This part holds one motor at the end of a brick-built drone's arm; 200,000 a year. Datum: the motor's axis, with z = 0 at the top face of the arm's lower plate and x pointing outward.

Four-stud plates grip it from below (top face z = 0) and above (underside z = 4), at stud places x = -9.6 and -17.6. Both plates end at x = -5.7. The frame ends at x = -21.7. Seats are 4.8 mm wide, studs 4.85 mm across.

The motor is 7 mm across and 20 mm long, and its top must stand at z = 17.35. Its leads leave below, with a 4.25 x 3.2 mm plug already fitted. It lifts 0.36 N, twists with 1.6 mN·m and needs cooling air.

A cap rests at z = 13.8. Its two ears, at y = ±5.7, have 2.4 mm wide slots whose lower edge is at z = 8.7. The guard rests at z = 10.6 and has two hooks at x = 7.7, 2 mm wide, 3.8 mm over their backs, with barbs 2.4 mm down.

A cup with a two-stud tab does the job, injection moulded in ABS so that tab and bricks share one fit. The plates end 5.7 mm from the axis, which limits the cup to 11.2 mm across with walls of 1.0 to 1.3 mm.

The cup's outside widens by 1° up to z = 8.9, but above the tab only the upper mould half can form it, and there this would make a 0.09 mm undercut and catch in the mould. So a strip 8 mm wide, just wider than the tab, leans inward by 0.6° all the way up, from a radius of 5.6 mm at z = 4 to 5.5 mm at the rim, which still leaves a 1.0 mm wall.

Six ribs leave 7.04 mm for the 7 mm can, and air passes between them. The can stands on 0.4 mm feet, so the air gets under it and out through a 5.4 mm hole, which also lets the plug through.

The motor's twist is 1.6 mN·m / 3.5 mm = 0.46 N at the can. Three crush bumps, 6.92 mm across, resist it. They are only 1 mm long, so the can still goes in by hand.

Barbs stand out 0.4 mm at z = 8.9, 0.2 mm above the ears' edge. The lug for the guard is 2.2 mm thick, which leaves its hooks 0.2 mm of play, and its slot has a 0.4 mm chamfer to catch their tips.

The model, in CadQuery:

```python
"""Motor pod. A cup for the motor, with a two-stud tab toward the frame, a lug for the guard and two barbs for the cap."""

import math
import cadquery as cq

PITCH = 8
BRICK_PLAY = 0.2
BRICK_W = PITCH - BRICK_PLAY
PLATE_H = 4
SEAT = 4.8
STUD_D = SEAT + 0.05  # studs and seats are held to 0.02, as on all such bricks
STUD_H = 3
STUD_GRIP_H, STUD_TIP_D = 1.4, SEAT - 0.1  # only the stud's foot grips, near the mouth of the seat, where the side walls spring
STUD_PLAY = 0.02  # pins and end walls guide the stud and don't grip it
STUD_CORE_D = 2.6
DECK = 0.95  # the wall under the studs
PIN_D = PITCH - STUD_D - STUD_PLAY  # pins between the seats
PIN_CORE_D = 1.2
LEAD_IN, ROOT_R = 0.3, 0.3
DRAFT, ROUND_DRAFT = 0.6, 1  # on flat and on round walls
LEAN, ROUND_LEAN = (math.tan(math.radians(angle)) for angle in (DRAFT, ROUND_DRAFT))
ARM_STUDS = 4
MOTOR_D = 7
POD_D, POD_WALL = 11.2, 1.1
POD_REACH = (ARM_STUDS - 0.5) * PITCH + POD_D / 2  # corner stud to motor
POD_BOTTOM, POD_TOP, POD_PARTING = -4, 13.8, 8.9
POD_FLOOR, FOOT_H = 0.95, 0.4  # the motor stands on feet, so that air passes under it
POD_RIBS, POD_RIB_T, POD_SEAT_D = 6, 1, MOTOR_D + 0.04  # the motor slides between the ribs
BUMP_SEAT_D, BUMP_L, BUMP_Z = MOTOR_D - 0.08, 1, 10.5  # a crush bump on every second rib, held to 0.02, keeps it from turning
LEAD_HOLE_D = 5.4  # the motor's plug passes through
FLOOR_Z = POD_BOTTOM + POD_FLOOR
MOTOR_Z = FLOOR_Z + FOOT_H
FIT_PLAY = 0.2  # between mouldings that latch or slip together
BARB_W, BARB_OUT, BARB_H = 2, 0.4, 1.8
LUG_R, LUG_W, LUG_Z, LUG_T = 10.6, 6.8, 8.4, 2.2
HOOK_X = 7.7
HOOK_Y = 1.9
HOOK_W = 2
SLOT_LEAD_IN = 0.4
BOX_WALL = 1


def row(count):
    """The places of a centred row of studs."""
    return spaced(count, PITCH)


def spaced(count, pitch):
    return [(k - (count - 1) / 2) * pitch for k in range(count)]


def turned(profile):
    """A solid of revolution about z from (radius, height) points."""
    return cq.Workplane("XZ").polyline(profile).close().revolve(360, (0, 0, 0), (0, 1, 0))


def post(diameter, foot, tip):
    """A drafted round post or core pin, with the given diameter at its tip."""
    return turned([(0, foot), (diameter / 2 + abs(tip - foot) * ROUND_LEAN, foot), (diameter / 2, tip), (0, tip)])


def stud():
    body = turned([(0, 0), (STUD_D / 2, 0), (STUD_D / 2, STUD_GRIP_H), (STUD_TIP_D / 2, STUD_H), (0, STUD_H)])
    return body.faces(">Z").edges().fillet(LEAD_IN)


def add_studs(part, places, z):
    """Studs on a deck at height z, each cored from below."""
    core = post(STUD_CORE_D, -BOX_WALL, STUD_H - 1.1)
    for x, y in places:
        part = part.union(stud().translate((x, y, z))).cut(core.translate((x, y, z)))
    return part


def seat_room(count, x, root=ROOT_R):
    """The room under a plate: a channel as wide as the seat, with a pin between the studs."""
    return (
        cq.Workplane("XY", origin=(x, 0, 0))
        .rect((count - 1) * PITCH + STUD_D + STUD_PLAY, SEAT)
        .circle(PIN_D / 2)
        .extrude(PLATE_H - DECK)
        .faces(">Z").edges().fillet(root)
    )


def around(tool, count):
    """Copies of a tool, evenly turned about z."""
    return [tool.rotate((0, 0, 0), (0, 0, 1), k * 360 / count) for k in range(count)]


TAB_X = (ARM_STUDS - 1.5) * PITCH - POD_REACH  # the middle of the pod's two-stud tab
TAB_END = TAB_X - PITCH + BRICK_PLAY / 2


def crush_bump():
    """A low swelling on the crest of a rib, which the core pin strips past."""
    back = POD_SEAT_D / 2 + 0.05
    return (
        cq.Workplane("XZ")
        .moveTo(back, BUMP_Z - BUMP_L / 2)
        .threePointArc((BUMP_SEAT_D / 2, BUMP_Z), (back, BUMP_Z + BUMP_L / 2))
        .close()
        .extrude(POD_RIB_T / 8, both=True)
    )


def upper_half_reach():
    """The tab and all above it, where only the upper mould half forms the cup; just wider than the tab."""
    height = POD_TOP + 1
    foot, top = PITCH / 2, PITCH / 2 + height * LEAN
    return (
        cq.Workplane("YZ")
        .polyline([(-foot, 0), (foot, 0), (top, height), (-top, height)])
        .close()
        .extrude(-POD_D)
    )


def leaning_strip():
    """The cup's side above the tab, which leans inward all the way up and is as wide as the cup at the tab's top."""
    strip = turned([(0, 0), (POD_D / 2 + PLATE_H * LEAN, 0), (POD_D / 2 - (POD_TOP - PLATE_H) * LEAN, POD_TOP), (0, POD_TOP)])
    return strip.intersect(upper_half_reach())


def outer(z):
    return POD_D / 2 - abs(z - POD_PARTING) * ROUND_LEAN


bore = POD_D / 2 - POD_WALL
part = turned([(0, POD_BOTTOM), (outer(POD_BOTTOM), POD_BOTTOM), (POD_D / 2, POD_PARTING), (outer(POD_TOP), POD_TOP), (0, POD_TOP)])
part = part.faces("<Z").edges().fillet(0.6)
# above the tab a leaning strip takes the place of the widening wall, which would catch in the upper mould half
part = part.cut(upper_half_reach()).union(leaning_strip())
tab_l = -TAB_END - 2
tab = cq.Workplane("XY", origin=(TAB_END + tab_l / 2, 0, 0)).rect(tab_l, BRICK_W).extrude(PLATE_H, taper=DRAFT)
part = part.union(tab).cut(seat_room(2, TAB_X))
# a lead-in round the mouth and a core in the pin
mouth = cq.selectors.BoxSelector((TAB_END + 1, -3, -0.1), (-POD_D / 2 - 1, 3, 0.1), boundingbox=True)
part = part.edges(mouth).chamfer(LEAD_IN)
part = part.cut(post(PIN_CORE_D, 0, PLATE_H - DECK).translate((TAB_X, 0, 0)))
part = add_studs(part, [(TAB_X + x, 0) for x in row(2)], PLATE_H)

# lug with the slot for the guard's hooks
slot = cq.Workplane("XY", origin=(HOOK_X, 0, LUG_Z)).rect(HOOK_W + FIT_PLAY, 2 * HOOK_Y).extrude(LUG_T)
slot_rim = cq.selectors.BoxSelector(
    (HOOK_X - HOOK_W, -HOOK_Y - 1, LUG_Z + LUG_T - 0.1),
    (HOOK_X + HOOK_W, HOOK_Y + 1, LUG_Z + LUG_T + 0.1),
    boundingbox=True,
)
lug = (
    cq.Workplane("XY", origin=(LUG_R / 2, 0, LUG_Z))
    .rect(LUG_R, LUG_W)
    .extrude(LUG_T)
    .edges("|Z and >X").fillet(1.8)
    .cut(slot)
    .edges(slot_rim).chamfer(SLOT_LEAD_IN)
)
part = part.union(lug)

# barbs
tip = POD_D / 2 + BARB_OUT
barb = (
    cq.Workplane("YZ")
    .polyline([
        (bore, POD_PARTING),
        (tip, POD_PARTING),
        (tip, POD_PARTING + 0.4),
        (POD_D / 2 - 0.2, POD_PARTING + BARB_H),
        (bore, POD_PARTING + BARB_H),
    ])
    .close()
    .extrude(BARB_W / 2, both=True)
)
part = part.union(barb).union(barb.mirror("XZ"))

# bore with feet and ribs for the motor, and the hole for its leads and the cooling air
part = part.cut(post(2 * (bore - (POD_TOP - FLOOR_Z) * ROUND_LEAN), POD_TOP, FLOOR_Z))
foot = cq.Workplane("XY", origin=(bore / 2, 0, FLOOR_Z)).rect(bore, POD_RIB_T).extrude(FOOT_H)
for tool in around(foot, POD_RIBS):
    part = part.union(tool)
rib = (
    cq.Workplane("XY", origin=(0, 0, FLOOR_Z))
    .polyline([(POD_SEAT_D / 2 - 0.45, 0), (bore + 0.3, -POD_RIB_T), (bore + 0.3, POD_RIB_T)])
    .close()
    .extrude(POD_TOP - FLOOR_Z - 1, taper=DRAFT)
)
for tool in around(rib, POD_RIBS):
    part = part.union(tool)
part = part.cut(turned([(0, MOTOR_Z), (POD_SEAT_D / 2, MOTOR_Z), (POD_SEAT_D / 2, POD_TOP - 2), (bore - 0.4, POD_TOP - 1), (0, POD_TOP - 1)]))
for tool in around(crush_bump(), POD_RIBS // 2):
    part = part.union(tool)
part = part.cut(post(LEAD_HOLE_D, MOTOR_Z, POD_BOTTOM))

result = part
```
